This part carries the two front wheels of a 60 kg indoor robot under its chassis plate. Heights are from the floor, x from the robot's middle.
- The plate is 6 mm thick, its underside at 114. It has four countersunk M5 holes in line, at x = ±50 and ±150.
- Each wheel runs in a bearing block 52 high, centred at height 76, which covers x = 168 to 218. The block's rear face, 28 behind the axle, has M5 threads at x = 187 and 208, heights 58 and 94. The plate's holes lie 33 behind the axle.
- Wheel centres are at x = ±252.5. When the robot is about to tip forward, each front wheel carries 300 N.
- A 6 mm motor lead passes from front to back at x = ±77, height 76.
- Nothing may hang lower than 45.
- 100 a year.

The part joins a row of vertical screws to two vertical block faces, so a plate on edge does it: 432 long and 10 thick, milled from 6061. It is 64 high under the chassis and 52 at the ends, like the blocks.

Bending is small. At the inner block screws the moment is 300 x 0.0655 = 20 N m, and with the holes taken out the stress is about 6 MPa. Twist matters more. The wheels stand 33 mm ahead of the beam, so both together turn it with 2 x 300 x 0.033 = 20 N m. The four M5 screws in the top edge hold that on a lever of 5 mm, about 1 kN each, so they get 10 mm of thread, in holes 13 mm deep.

Two slots, 110 x 22, lie near mid-height where bending stress is lowest. They let the motor leads through and save weight. The edge holes are drilled and tapped in a jig.

CAD program (build123d, mm):

```python
"""Front beam, where it sits in the robot: z = 0 is the floor and x = 0 the robot's middle. The front is toward -y, and the front axle lies at y = -190."""

import math
from dataclasses import dataclass, replace
from build123d import *

WHEEL_R, WHEEL_X, WHEEL_Y = 76, 252.5, 190
BLOCK_OUT = -34.5
BLOCK_W = 56
BLOCK_H = 52
CHASSIS_Z = 114
CHASSIS_T = 6
AXLE_BEAM_T = 10
AXLE_BEAM_X = 216
FLOOR_Z = CHASSIS_Z + CHASSIS_T
CUT = Mode.SUBTRACT
X, Y, Z = Vector(1, 0, 0), Vector(0, 1, 0), Vector(0, 0, 1)
SIDES = (1, -1)
PITCHES = {2.5: 0.45, 3: 0.5, 4: 0.7, 5: 0.8, 6: 1.0}
CLEARANCES = {2.5: 2.9, 2.9: 3.4, 3: 3.4, 4: 4.5, 5: 5.5, 6: 6.6}
CAP_HEADS = {2.5: 4.5, 3: 5.5, 4: 7, 5: 8.5, 6: 10}


def outline(corners, plane=Plane.XY):
    """A face through corners (u, v), or (u, v, radius) where they are rounded."""
    turning = sum(a[0] * b[1] - a[1] * b[0] for a, b in zip(corners, [*corners[1:], corners[0]]))
    with BuildSketch(plane) as sketch:
        Polygon(*[c[:2] for c in (corners if turning > 0 else corners[::-1])], align=None)
        for c in corners:
            if len(c) > 2 and c[2]:
                fillet(sketch.vertices().sort_by_distance(c[:2])[0], c[2])
    return sketch.sketch


def stadium(length, width, plane):
    with BuildSketch(plane) as sketch:
        SlotOverall(length, width)
    return sketch.sketch


def both_sides(half):
    return [*half, *[(-c[0], *c[1:]) for c in reversed(half) if c[0]]]


def facing(origin, normal, x=None):
    return Plane(origin, x_dir=x, z_dir=normal).location


def across(y):
    """The plane square to y at that place, with x and z as its own x and y; it faces -y."""
    return Plane.XZ.offset(-y)


def rod(diameter, z0, z1, places=(Location(),), mode=Mode.ADD):
    with Locations(*[at * Pos(0, 0, (z0 + z1) / 2) for at in places]):
        Cylinder(diameter / 2, abs(z1 - z0), mode=mode)


@dataclass
class Screws:
    """A set of like screws: grip is what they clamp, way points out of the work, points lie under the heads.

    Button heads are bought with a nylon patch, since elsewhere on the robot they clamp ABS covers, which thread lock would crack.
    """
    head: str
    d: float
    length: float
    grip: float
    way: Vector
    points: list

    @property
    def name(self):
        size = f"{self.d:g}x{self.length:g}"
        lock = "nylon patch" if self.head == "Button" else "thread lock"
        return f"Tapping screw {size}" if self.head == "Tapping" else f"{self.head} screw M{size} with {lock}"

    @property
    def places(self):
        return [facing(p, self.way) for p in self.points]

    @property
    def depth(self):
        return self.length + math.ceil(7 * PITCHES.get(self.d, 0.5)) / 2

    def at(self, place):
        return replace(self, way=(place * Pos(self.way)).position - place.position, points=[(place * Pos(p)).position for p in self.points])

    def threads(self, place=Location()):
        """The tapped holes, as a bought part lists them."""
        moved = self.at(place)
        return [{"male": False, "d": self.d, "pitch": PITCHES[self.d], "from": Vector(p) - moved.way * self.grip, "to": Vector(p) - moved.way * self.depth} for p in moved.points]


def clear(screws, counterbore=0.0):
    """Clearance holes, countersunk or counterbored for the heads."""
    r, head = CLEARANCES[screws.d] / 2, 1.12 * screws.d + 0.05
    rod(2 * r, -screws.grip, 0, screws.places, CUT)
    if screws.head == "Countersunk":
        with Locations(*screws.places):
            Cone(r, head, head - r, align=(Align.CENTER, Align.CENTER, Align.MAX), mode=CUT)
    if counterbore:
        rod(CAP_HEADS.get(screws.d, 5.5) + 0.7, 0, counterbore, screws.places, CUT)


def tap(screws, depth=None):
    """Tapped holes, or pilot holes for tapping screws; depth counts from the mouth."""
    rod(screws.d if screws.d in PITCHES else 2.3, -(screws.grip + depth if depth else screws.depth), -screws.grip, screws.places, CUT)


BLOCK_SCREWS = Screws("Cap", 5, 20, AXLE_BEAM_T, X, [(BLOCK_W / 2 + AXLE_BEAM_T, 18 * s, BLOCK_OUT - z) for s in SIDES for z in (10, 31)])


def wheel_place(side, end):
    """side 1 is the left, end 1 the rear; x points to the axle beam."""
    return facing((WHEEL_X * side, WHEEL_Y * end, WHEEL_R), X * side, -Y * end)


AXLE_BEAM_Y = WHEEL_Y - (BLOCK_W + AXLE_BEAM_T) / 2
BEAM_LOW, BEAM_HIGH = WHEEL_R - BLOCK_H / 2, WHEEL_R + BLOCK_H / 2
FRONT_BEAM_SCREWS = Screws("Countersunk", 5, 16, CHASSIS_T, Z, [(x * s, -AXLE_BEAM_Y, FLOOR_Z) for s in SIDES for x in (50, 150)])


def axle_beam(end, top):
    """The plate that carries two bearing blocks; top is the left half of its upper edge."""
    y = AXLE_BEAM_Y * end
    with BuildPart() as part:
        extrude(outline(both_sides([(AXLE_BEAM_X, BEAM_LOW, 4), (AXLE_BEAM_X, BEAM_HIGH, 4), *top]), across(y)), AXLE_BEAM_T / 2, both=True)
        for s in SIDES:
            extrude(stadium(110, 22, Plane((105 * s, y, WHEEL_R), X, -Y)), AXLE_BEAM_T, both=True, mode=CUT)
            clear(BLOCK_SCREWS.at(wheel_place(s, end)))
    return part.part


with BuildPart() as part:
    add(axle_beam(-1, [(180, BEAM_HIGH, 8), (168, CHASSIS_Z)]))
    tap(FRONT_BEAM_SCREWS)

result = part.part
```
